Oil goes into a pump's crankcase through a hole in the top, and this part closes it.

- The hole is in a round boss, 47 mm across, with a flat top. It starts with a smooth 32 mm bore, 8.5 mm deep, with a 1 mm lead-in. Below that is an M30 × 1.5 thread, down to 24 mm.
- The joint must hold back splashing oil.
- The crankcase warms up in use and must breathe, or its shaft seals would be pushed out.
- A gloved hand or a spanner should open it.
- Outdoors, in rain and oil. No load apart from tightening.
- 1,500 a year.

This is a light, hollow part with a grip, so it is moulded in ABS with walls of about 2.5 mm, and about 4 mm in the plug. The thread and the sealing diameter are turned afterwards, and the breathing hole is drilled.

The head is a hexagon, 51 mm across flats, large enough for a glove and wide enough to cover the boss. It is a hollow shell under a low dome, with six ribs that carry the turning force to the plug.

The plug is 19 mm long. Its upper 6 mm is 31.8 mm across and carries an O-ring, squeezed from 2 to 1.6 mm in the smooth bore. The seal therefore doesn't depend on how hard the cap is tightened. Below it the M30 thread engages over the last 10.5 mm.

A 2 mm hole lets the crankcase breathe by way of the hollow plug. It is drilled level, 4 mm above the boss, through one corner of the hexagon and on through the plug's wall. It has no shield, so a water jet aimed straight at it could get in. I accept that for the sake of a one-piece cap.

Rain is another matter. A hole straight up through the dome would gather drops, and the crankcase would draw them into its oil as it cools, so the dome is closed. Rain that runs in at the corner meets a gap of about 10 mm between the shell and the plug. It drops there and drains out under the corners, where the hollow of the shell reaches almost 3 mm beyond the boss.

CAD program (FreeCAD, mm):

```python
"""Filler cap."""

import math

import FreeCAD as App
import Part
from FreeCAD import Vector

LEAD = 1
SLIP = 0.1
FILLER_M = 30
FILLER_SEAT = 32
CYLINDER_GROOVE = (2.5, 1.6)
CAP_AF, CAP_H, CAP_DOME_D, CAP_DOME_H, CAP_WALL = 51, 9.5, 42, 4.5, 2.5
CAP_PLUG_L, CAP_SHOULDER, CAP_BORE, CAP_GROOVE_Z, CAP_VENT, CAP_VENT_Z = 19, 6, 24, 2, 2, 4

ORIGIN, Z_AXIS = Vector(0, 0, 0), Vector(0, 0, 1)


def section(*points):
    """A half section to revolve about Z, from (diameter, z) corners."""
    corners = [Vector(d / 2, 0, z) for d, z in points]
    return Part.Face(Part.makePolygon(corners + corners[:1]))


def ring(outer, inner, height):
    return Part.makeCylinder(outer / 2, height).cut(Part.makeCylinder(inner / 2, height))


def hexagon(across_flats, radius, z):
    """A hexagon with rounded corners, one of them on +X."""
    centre_r = (across_flats / 2 - radius) / math.cos(math.radians(30))
    corners = []
    for i in range(6):
        a = math.radians(60 * i)
        centre = Vector(centre_r * math.cos(a), centre_r * math.sin(a), z)
        corners.append([
            centre + Vector(radius * math.cos(a + turn), radius * math.sin(a + turn), 0)
            for turn in (-math.pi / 6, 0, math.pi / 6)
        ])
    edges = []
    for i in range(6):
        edges.append(Part.Arc(*corners[i]).toShape())
        edges.append(Part.LineSegment(corners[i][2], corners[(i + 1) % 6][0]).toShape())
    return Part.Wire(edges)


def drafted_hexagon(across_flats, radius, height, taper):
    """A rounded hexagon prism on z = 0 that narrows upwards."""
    inset = height * math.tan(math.radians(taper))
    return Part.makeLoft(
        [
            hexagon(across_flats, radius, 0),
            hexagon(across_flats - 2 * inset, radius - inset, height),
        ],
        True,
        True,
    )


def rectangle(length, width, x, z):
    """A rectangle centred on (x, 0, z)."""
    a, b = length / 2, width / 2
    return Part.makePolygon([
        Vector(x - a, -b, z), Vector(x + a, -b, z), Vector(x + a, b, z), Vector(x - a, b, z),
        Vector(x - a, -b, z),
    ])


def filler_cap_moulding():
    """A hexagon shell with a low dome, ribbed to its hollow plug; z = 0 sits on the filler boss."""
    roof = CAP_H - CAP_WALL
    body = drafted_hexagon(CAP_AF, 4, CAP_H, 1.5)
    top_face = max(body.Faces, key=lambda face: face.CenterOfMass.z)
    body = body.makeFillet(1.5, top_face.Edges)

    # the dome's arc is level at its crown
    top = CAP_H + CAP_DOME_H
    edge_r, edge_z = CAP_DOME_D / 2 - 0.5, CAP_H + 1.5
    drop = top - edge_z
    dome_r = (edge_r**2 + drop**2) / (2 * drop)
    half = math.atan2(drop, edge_r)
    crown, edge = Vector(0, 0, top), Vector(edge_r, 0, edge_z)
    middle = Vector(dome_r * math.sin(half), 0, top - dome_r * (1 - math.cos(half)))
    sides = Part.makePolygon([crown, Vector(0, 0, CAP_H), Vector(CAP_DOME_D / 2, 0, CAP_H), edge])
    profile = Part.Wire(sides.Edges + [Part.Arc(edge, middle, crown).toShape()])
    dome = Part.Face(profile).revolve(ORIGIN, Z_AXIS, 360)
    body = body.fuse(dome)

    cavity = drafted_hexagon(CAP_AF - 2 * CAP_WALL, 4 - CAP_WALL, roof, 1.5)
    recess = Part.makeCone(
        CAP_DOME_D / 2 - 1, CAP_DOME_D / 2 - 3, CAP_WALL - 0.5, Vector(0, 0, roof)
    )
    body = body.cut(cavity).cut(recess)

    plug_base = Vector(0, 0, -CAP_PLUG_L)
    draft = math.tan(math.radians(0.6))
    plug_r, plug_h = FILLER_SEAT / 2 + 0.1, CAP_PLUG_L + CAP_H
    body = body.fuse(Part.makeCone(plug_r, plug_r + plug_h * draft, plug_h, plug_base))

    rib_h = CAP_H - 1.2
    spread = 2 * rib_h * math.tan(math.radians(1))
    rib_x = CAP_AF / 2 - 5.5
    rib = Part.makeLoft(
        [rectangle(8, 1.5, rib_x, 1), rectangle(8 + spread, 1.5 + spread, rib_x, 1 + rib_h)],
        True,
        True,
    )
    for i in range(6):
        body = body.fuse(rib.rotated(ORIGIN, Z_AXIS, 30 + 60 * i))

    bore_r, bore_h = CAP_BORE / 2 + 0.3, CAP_PLUG_L + CAP_H + 1.5
    bore = Part.makeCone(bore_r, bore_r - bore_h * draft, bore_h, plug_base)
    return body.cut(bore)


plug, width, depth = FILLER_SEAT - 2 * SLIP, *CYLINDER_GROOVE
relief = section(
    (FILLER_M - 2 * LEAD, -CAP_PLUG_L), (FILLER_M, LEAD - CAP_PLUG_L), (FILLER_M, -CAP_SHOULDER), (plug, -CAP_SHOULDER),
    (plug, 0), (FILLER_SEAT + 3, 0), (FILLER_SEAT + 3, -CAP_PLUG_L),
).revolve(ORIGIN, Z_AXIS, 360)
groove = ring(FILLER_SEAT, FILLER_SEAT - 2 * depth, width)
groove.translate(Vector(0, 0, -CAP_GROOVE_Z - width))

# the vent is drilled level, through the corner on +X and the plug's wall, so that rain can't fall into it
vent = Part.makeCylinder(CAP_VENT / 2, CAP_AF, Vector(0, 0, CAP_VENT_Z), Vector(1, 0, 0))

result = filler_cap_moulding().cut(relief).cut(groove).cut(vent)
Part.show(result)
```
